A pipette shows its volume on a stack of wheels behind a window. Design the wheel for the units and the tens; both places take the same piece, so we need 16,000 a year for 8,000 pipettes.

Heights are from the wheel's underside. It turns round an 8.5 mm steel barrel, which itself turns and slides, and the next wheel starts at 6.5 mm. Posts beside the stack are 15.6 mm apart.

Loose nylon pinions stand 9.8 mm from the axis: eight teeth, module 0.7, 7 mm across. The lower pinion drives this wheel between 0 and 1.5 mm. The upper one spans up to 8 mm; four of its teeth start at 5.1 mm and the four between them at 3.8 mm. Once a turn, this wheel must move it a quarter turn, and hold it still otherwise. Each wheel moves the next by one tenth. The pinions can drop a little on their pin. Ten positions must be marked. Only fingertip dialling loads it.

Each wheel must receive a tenth of a turn, pass one on, and block the next wheel in between. Three layers do this in one moulding of acetal, which runs dry on steel and nylon.

The lowest 1.6 mm has 20 teeth. A quarter turn of an eight-tooth pinion is two teeth, and 2 / 20 is the tenth required. Above it is a smooth rim, 14.96 mm across. Two of the upper pinion's long teeth straddle this rim, so the pinion can't turn.

On top stand two carry teeth, which move the pinion once a turn. A notch 1.5 mm deep in the rim lets a long tooth through at that moment. The pinion can sink about 0.2 mm into it, so the rim's edge has a bevel 0.8 mm wide and 0.5 mm high, on which the next short tooth climbs back.

The 8.7 mm bore clears the barrel by 0.1 mm all round. The wheel is 6.4 mm high, 0.1 mm under the stack's pitch. Ten grooves in the rim mark the positions, but they are all alike, and the volume can't be read from grooves alone. So the figures 0 to 9, 1.5 mm high, are laser-marked in the 1.7 mm between the grooves and the bevel. The upper pinion's long teeth can rub on the tops of the figures, where ink would wear off. Plain acetal takes only a faint mark, so the wheel is moulded in a white grade made for laser marking, which turns dark. The 0 goes above the groove on +X, and the figures rise clockwise, seen from above. The carry teeth then stand between 4 and 5, and show which way round to mark the wheel.

The model, in FreeCAD:

```python
"""Counter wheel."""

import FreeCAD as App
import Part
from FreeCAD import Vector
from math import acos, cos, degrees, pi, radians, sin, tan

BARREL_D = 8.5
BARREL_AF = 7.2
MODULE = 0.7
WHEEL_TEETH = 20
BACKLASH = 0.24
WHEEL_R = 7.48
GEAR_H = 1.6
DRUM_H = 3.4
CARRY_H = 1.4
NOTCH_H = 1.5
RAMP_L, RAMP_H = 0.8, 0.5  # a pinion sinks into the notch during a carry, and climbs back over the rim's bevel
O, Z = Vector(0, 0, 0), Vector(0, 0, 1)


def polar(r, angle):
    return Vector(r * cos(radians(angle)), r * sin(radians(angle)), 0)


def gap(teeth, root, tip, start, end):
    """The space between two involute teeth, from the one at the angle start to the one at the angle end."""
    pitch = MODULE * teeth / 2
    base = pitch * cos(radians(20))
    involute = lambda r: tan(acos(base / r)) - acos(base / r)
    flank = [(r, degrees((pi * MODULE - BACKLASH) / 4 / pitch + involute(pitch) - involute(r))) for r in (base, (base + tip) / 2, tip)]
    foot = flank[0][1]
    middle = (start + end) / 2
    sides = []
    for at, side in ((start, 1), (end, -1)):
        a, b, c = [polar(r, at + side * half) for r, half in flank]
        arc = Part.Arc(a, b, c)
        # the flank runs on a little beyond the tip
        out = arc.value(arc.FirstParameter + 1.2 * (arc.LastParameter - arc.FirstParameter))
        line = Part.LineSegment(polar(root, at + side * foot), a).toShape()
        sides.append((line, Part.Arc(a, b, out).toShape(), out))
    (line1, flank1, out1), (line2, flank2, out2) = sides
    inner = Part.Arc(polar(root, start + foot), polar(root, middle), polar(root, end - foot)).toShape()
    outer = Part.Arc(out1, polar(out1.Length, middle), out2).toShape()
    return Part.Face(Part.Wire([inner, line1, flank1, outer, flank2, line2]))


ticks = 10
driven = True

root, step, rim = MODULE * (WHEEL_TEETH / 2 - 1.25), 360 / WHEEL_TEETH, GEAR_H + DRUM_H
top = rim + CARRY_H
carry = 180 + step  # angle of the notch, midway between the carry teeth

wheel = Part.makeCylinder(WHEEL_R, top)

if driven:
    space = gap(WHEEL_TEETH, root, WHEEL_R, -step / 2, step / 2)
    space.translate(Vector(0, 0, -1))
    space = space.extrude(Vector(0, 0, GEAR_H + 1))
    wheel = wheel.cut([space.rotated(O, Z, k * step) for k in range(WHEEL_TEETH)])

# the figures 0 to 9 are laser-marked above these grooves: 0 on +X, rising clockwise seen from above
tick = Part.makeBox(0.35, 0.35, GEAR_H + 1.2, Vector(-0.35 / 2, -0.35 / 2, 0))
tick = tick.rotated(O, Z, 45).translated(Vector(WHEEL_R, 0, 0))
wheel = wheel.cut([tick.rotated(O, Z, k * 360 / ticks) for k in range(ticks)])

# notch in the locking rim
notch = gap(WHEEL_TEETH, root, WHEEL_R, carry - step / 2, carry + step / 2)
notch.translate(Vector(0, 0, rim - NOTCH_H))
wheel = wheel.cut(notch.extrude(Vector(0, 0, NOTCH_H + CARRY_H + 1)))

# two carry teeth: all else around them goes, down to the rim and its bevel
around = gap(WHEEL_TEETH, root, WHEEL_R, carry + step / 2, carry - step / 2 + 360)
around.translate(Vector(0, 0, rim - 2 * RAMP_H))
around = around.extrude(Vector(0, 0, 2 * RAMP_H + CARRY_H + 1))
bevel = Part.makeCone(WHEEL_R + RAMP_L, WHEEL_R - RAMP_L, 2 * RAMP_H, Vector(0, 0, rim - 2 * RAMP_H))
bevel = bevel.rotated(O, Z, carry)  # keeps the cone's seam in the notch
wheel = wheel.cut(around.cut(bevel))

bore = Part.makeCylinder(BARREL_D / 2 + 0.1, top + 2, Vector(0, 0, -1))
if not driven:
    width = BARREL_AF + 0.15
    bore = bore.common(Part.makeBox(2 * BARREL_D, width, top + 2, Vector(-BARREL_D, -width / 2, -1)))
wheel = wheel.cut(bore)

result = wheel
Part.show(result)
```
